- Rear housing of a tilting 12 inch touch display on a laboratory machine.
- Datum: on the hinges' mounting plane, midway between them and level with their axis; y up, z towards the user.
- Two friction hinges, 1.2 N m each, at x = ±74. Each has a leaf 40 wide against the housing's back, with M4 screws at x = ±62 and ±86, y = -20.
- A front frame, 300 x 204 with 15 mm corner radii, centred at y = -86, closes the housing at z = 25. It carries the display, which reaches back to z = 17. Its screw bosses are at x = ±141, y = -16 and -156, for 3.5 mm tapping screws from behind.
- Display cable enters from behind at (0, -37).
- At rest the back leans on two 17 mm rubber bumpers at (±90, -167).
- It tilts out by 15 degrees, where its top wall meets the edge of a tray above.
- A hand pulls the lower corner with 17.5 N.
- Wiped with ethanol. Quantity: 1,000 yearly.

This is a shallow open box with holes only in its back, which moulds in a simple two-part tool. I choose ABS for a stiff, clean visible surface. It is wiped with ethanol but carries no solvent.

Walls are 2.5 mm. The hinges load the back most: if only the leaf's 40 mm width resisted, less its two 4.5 mm holes, 1,200 / (31 x 2.5² / 6) = 37 MPa, while ABS yields at about 40 MPa. The back spreads the moment beyond the leaf, but a tilt endurance test should confirm it, with the back wiped with ethanol, which can crack ABS under stress.

The box is 25 mm deep. That leaves 14.5 mm behind the display for the cable and the hinge screws' heads. Four 4.5 mm holes take the hinges, four 4 mm holes the frame's screws, and one 16 mm hole the cable. The outer rear edge is rounded to 4 mm and the inner one to 1.5 mm, so the wall stays even round the corner. The sides have 0.7 degrees of draft.

The part in build123d (millimetres):

```python
"""Screen case. The origin is at the middle of its back's outer face, 86 below the brief's datum; y is up, z towards the user."""

from math import radians, tan
from build123d import *

T = 2
WALL, DRAFT = 2.5, 0.7
CLEAR = {3: 3.4, 4: 4.5, 5: 5.5}
BACK = 430
TOWER_X = -98
BAY_Y = 350
DECK_Z = 384
FRONT_Y = 50
LEAN = 7  # of the screen at rest, in degrees from the vertical
SCREEN_X, SCREEN_V, SCREEN_W, SCREEN_H, SCREEN_T, SCREEN_GAP = 64, 121, 300, 204, 28, 16
BEZEL_T = 3
HINGE_V = 207
HINGE_X = 74
RIM_Z = SCREEN_T - BEZEL_T
LOOP_Y = (315, 355)
UP = (0, 0, 1)
RIGHT = (1, 0, 0)
FORE = (0, -1, 0)
AFT = (0, 1, 0)
CUT = Mode.SUBTRACT
FLIP = Rot(180, 0, 0)


def at(x, y, z, way=UP):
    """A place whose z axis points along way."""
    return Plane((x, y, z), x_dir=AFT if way[0] else RIGHT, z_dir=way).location


def grid(dx, dy, z=0):
    return [Pos(x * dx / 2, y * dy / 2, z) for x in (-1, 1) for y in (-1, 1)]


def on(frames, places):
    return [frame * place for frame in frames for place in places]


def behind(places, depth):
    return on(places, [Pos(0, 0, -depth) * FLIP])


FRONT = Pos(0, FRONT_Y, DECK_Z) * Rot(90 - LEAN, 0, 0)
SCREEN = FRONT * Pos(SCREEN_X, SCREEN_V, SCREEN_GAP)
HINGES = [FRONT * Pos(SCREEN_X + x, HINGE_V, SCREEN_GAP / 2) for x in (-HINGE_X, HINGE_X)]
BUSHES = {  # the machine's cable bushes; this part uses only "screen"
    **{name: at(TOWER_X, y, z, RIGHT) for name, y, z in (("power", 400, 190), ("arm", LOOP_Y[0], 366), ("drip", 245, 362), ("valves", 200, 430),
                                                         ("motors", 290, 430), ("signals", 330, 430), ("optics", 300, 540))},
    "bed": at(TOWER_X + T, 330, 45, RIGHT), "bay": at(110, BAY_Y, 50, FORE), "lines": at(-135, BACK, 170, AFT), "drain": at(-135, BACK, 45, AFT),
    "screen": FRONT * Pos(SCREEN_X, 170, 0),
}
BEZEL_SCREWS = on(grid(282, 140), [FLIP])
LEAF_HOLES = [Pos(x, -20, 0) for x in (-12, 12)]
SCREEN_SCREWS = on(on(HINGES, LEAF_HOLES), [at(0, 0, SCREEN_GAP / 2 + WALL)])


def boss(places, d, z0, z1, mode=Mode.ADD):
    with Locations(*on(places, [Pos(0, 0, (z0 + z1) / 2)])):
        Cylinder(d / 2, abs(z1 - z0), mode=mode)


def drill(places, d, depth, point=False):
    boss(places, d, -depth, 0, CUT)
    if point:
        with Locations(*behind(places, depth)):
            Cone(d / 2, 0, d / 2 / tan(radians(70)), align=(Align.CENTER, Align.CENTER, Align.MIN), mode=CUT)


def prism(plane, corners, amount, taper=0, mode=Mode.ADD):
    """Extrudes an outline; a corner's third number is its radius."""
    with BuildSketch(plane) as outline:
        Polygon(*[corner[:2] for corner in corners], align=None)
        for x, y, r in [corner for corner in corners if len(corner) == 3 and corner[2]]:
            fillet(outline.vertices().sort_by_distance((x, y, 0))[0], r)
    return extrude(outline.sketch, amount, taper=taper, mode=mode)


def oblong(x0, x1, y0, y1, r=0):
    return [(x0, y0, r), (x1, y0, r), (x1, y1, r), (x0, y1, r)]


def centred(w, h, r=0):
    return oblong(-w / 2, w / 2, -h / 2, h / 2, r)


def pad(corners, z0, z1, mode=Mode.ADD, taper=DRAFT):
    """A drafted prism that narrows from z0 to z1."""
    way = 1 if z1 > z0 else -1
    return prism(Plane((0, 0, z0), RIGHT, (0, 0, way)), [(c[0], way * c[1], *c[2:]) for c in corners], abs(z1 - z0), taper, mode)


with BuildPart() as part:
    pad(centred(SCREEN_W, SCREEN_H, 15), RIM_Z, 0)
    fillet(part.faces().sort_by(Axis.Z)[0].edges(), 4)
    pad(centred(SCREEN_W - 2 * WALL, SCREEN_H - 2 * WALL, 15 - WALL), RIM_Z, WALL, CUT)
    fillet(part.faces().filter_by(Plane.XY).sort_by(Axis.Z)[1].edges(), 4 - WALL)
    drill(BEZEL_SCREWS, 4, WALL)
    drill(on([SCREEN.inverse()], SCREEN_SCREWS), CLEAR[4], WALL)
    boss([SCREEN.inverse() * BUSHES["screen"]], 16, 0, SCREEN_GAP + WALL, CUT)

result = part.part
```
